At each end of a four-pole 690 V breaker, cable lugs 56 mm wide stand at 70 mm pitch in front of an earthed steel plate, and we need an insulating part, 20,000 a year, that closes the back and keeps 25.4 mm through air from lug to lug. From the centre line of the case's end face at its back, the lugs lie 33 to 86 mm forward and reach 31 mm outward; the case walls at 0 and 70 mm to either side have T slots, open to the back and 68 mm long, with a 5 mm neck and an 8.4 mm head 3.8 to 7.8 mm inside the face. From there a plain groove, 3.8 to 4.4 mm wide and 7.5 mm deep, goes on to the case's front, 104 mm forward. The last 17 mm of the case are 272.8 mm wide, the rest 280 mm. The terminal cover, 280 mm wide, ends 46 mm outward with its rim 18 mm forward, takes 4.2 mm screws 31.5 mm outward and 100 mm forward on the same three lines, and leaves a notch 56.8 mm wide and 20 mm high at each pole, to be guarded against fingers yet opened by the fitter for cables. Grooves for phase barriers, up to 5 mm wide and 4 mm deep, run down the cover's end on the same three lines and go on through the part.

Only 14 mm separates neighbouring lugs, so the air path has to go round a wall. Three barriers, 12.6 mm thick at the foot and 100 mm high, stand between the poles and reach 39 mm beyond the case. At the front of the lugs, where draft has thinned them, the path round a plain end is 7.4 + 11.1 + 7.4 = 25.9 mm. That holds only with everything centred: the plate can sit 0.3 mm inward in its T slots, and a lug 0.5 mm outward, as its 13 mm hole has play on the M12 bolt. Then 6.6 + 11.1 + 6.6 = 24.3 mm is left, 1.1 mm too little. So a lip widens the last 3 mm of each barrier, beyond the lugs, to 16 mm at the foot, which gives 6.45 + 14.5 + 6.45 = 27.4 mm even then. A longer lip would thicken the cored walls beside it.

Each barrier continues as a fin 7.5 mm into the case's wall, which closes the joint. A T head on the fin slides in from behind and holds the plate to the case.

I injection mould everything in one piece of flame-retardant PC-ABS. The barriers are cored from the back to 2.5 mm walls, but stay solid for 17 mm at the top, where the terminal cover's screws form their thread in 3.5 mm holes. A 2.5 mm floor separates the lugs from the earthed plate.

In each notch stands a comb with 1.8 mm slots. They stop a finger, and the fitter can snap off single 2.4 mm teeth.

The part in build123d (millimetres):

```python
"""Rear plate. Slides into the case's T slots from behind; the terminal cover's screws keep it there.

x runs across the poles, y outward from the breaker's middle (the case's end face is at y = 164), z forward from the back.
"""

from build123d import *

PITCH, HALF_H = 70, 210
HALF_W = 2 * PITCH
POLES = [PITCH * (k - 1.5) for k in range(4)]
WALLS = [-PITCH, 0, PITCH]
DRAFT, SKIN, PLAY = 0.5, 2.5, 0.2
SPLIT = 68
COVER_END, SIDE_END, BODY_END = 124, 147, 164
PILOT = 3.5
PLATE_RIM = 18
COMB_TOP = 38
SHROUD_SCREW_U, POST_TOP, FIN_U = 195.5, 100, 156.5
SLOT_PITCH, SLOTS, SLOT_W = 4.2, 14, 1.8
GRILLE = ((SLOTS - 1) * SLOT_PITCH + SLOT_W) / 2  # half width
SLOT_X = [x + SLOT_PITCH * (k - (SLOTS - 1) / 2) for x in POLES for k in range(SLOTS)]
BARRIER_GROOVE = (2.5, (HALF_H - 4, HALF_H + 3))
CUT = Mode.SUBTRACT


def span(size, inset=0):
    low, high = sorted(size) if isinstance(size, tuple) else (-size, size)
    return low + inset, high - inset


def about(middle, half):
    return middle - half, middle + half


def patch(xs, ys, mode=Mode.ADD, at=(0,)):
    (x0, x1), (y0, y1) = span(xs), span(ys)
    with Locations(*[(x + x0, y0) for x in at]):
        Rectangle(x1 - x0, y1 - y0, align=Align.MIN, mode=mode)


def discs(diameter, points, mode=Mode.ADD):
    with Locations(*points):
        Circle(diameter / 2, mode=mode)


def block(xs, us, d0, d1, mode=Mode.ADD, at=(0,)):
    with BuildSketch(mode=Mode.PRIVATE) as plan:
        patch(xs, us, at=at)
    drafted(plan, d0, d1, mode)


def boss(diameter, points, d0, d1, mode=Mode.ADD):
    with BuildSketch(mode=Mode.PRIVATE) as plan:
        discs(diameter, points)
    drafted(plan, d0, d1, mode)


def drafted(plan, d0, d1, mode=Mode.ADD, plane=Plane.XY, draft=DRAFT):
    """Pads or pockets that narrow by the draft from d0 to d1."""
    pads = [Solid.extrude_taper(face, (0, 0, abs(d1 - d0)), draft) for face in plan.sketch.faces()]
    add([plane.offset(d0) * (pad if d1 > d0 else pad.mirror(Plane.XY)) for pad in pads], mode=mode)


def rear_plate_hollows(mode=CUT):
    for end, top in ((190, POST_TOP - SKIN), (200.5, POST_TOP - 17), (203.5, PLATE_RIM - 3)):
        block(3.8, (BODY_END + 3.2, end), 0, top, mode, WALLS)


rim, half, start = PLATE_RIM - PLAY, HALF_W - 0.3, BODY_END + 0.3
with BuildPart() as plate:
    block(half, (SIDE_END, HALF_H), 0, rim)
    block(GRILLE - SLOT_W / 2, (HALF_H - 3, HALF_H), 0, COMB_TOP, at=POLES)
    block(half - SKIN, (COVER_END, HALF_H - SKIN), COMB_TOP, SKIN, CUT)
    block(half - 3, (COVER_END, start), SKIN, 0, CUT)
    block(SLOT_W / 2, about(HALF_H, 4), COMB_TOP, 15, CUT, SLOT_X)
    block(6.3, (start - PLAY, HALF_H - 7), 0, POST_TOP, at=WALLS)  # barriers between the lugs
    block(6.3, (HALF_H - 10, HALF_H - 1), 0, rim, at=WALLS)
    block(8, (HALF_H - 10, HALF_H - 7), 0, POST_TOP, at=WALLS)  # lips that lengthen the air path round the barriers' ends
    rear_plate_hollows()
    block(2.2, (FIN_U, BODY_END + 2.5), 0, POST_TOP, at=WALLS)  # fins that keep 25.4 through air from lug to lug
    block(3.9, (FIN_U, FIN_U + 3.4), 0, SPLIT, at=WALLS)
    block(*BARRIER_GROOVE, rim, 0, CUT, WALLS)
    boss(PILOT, [(x, SHROUD_SCREW_U) for x in WALLS], POST_TOP, POST_TOP - 14.5, CUT)

result = plate.part
```
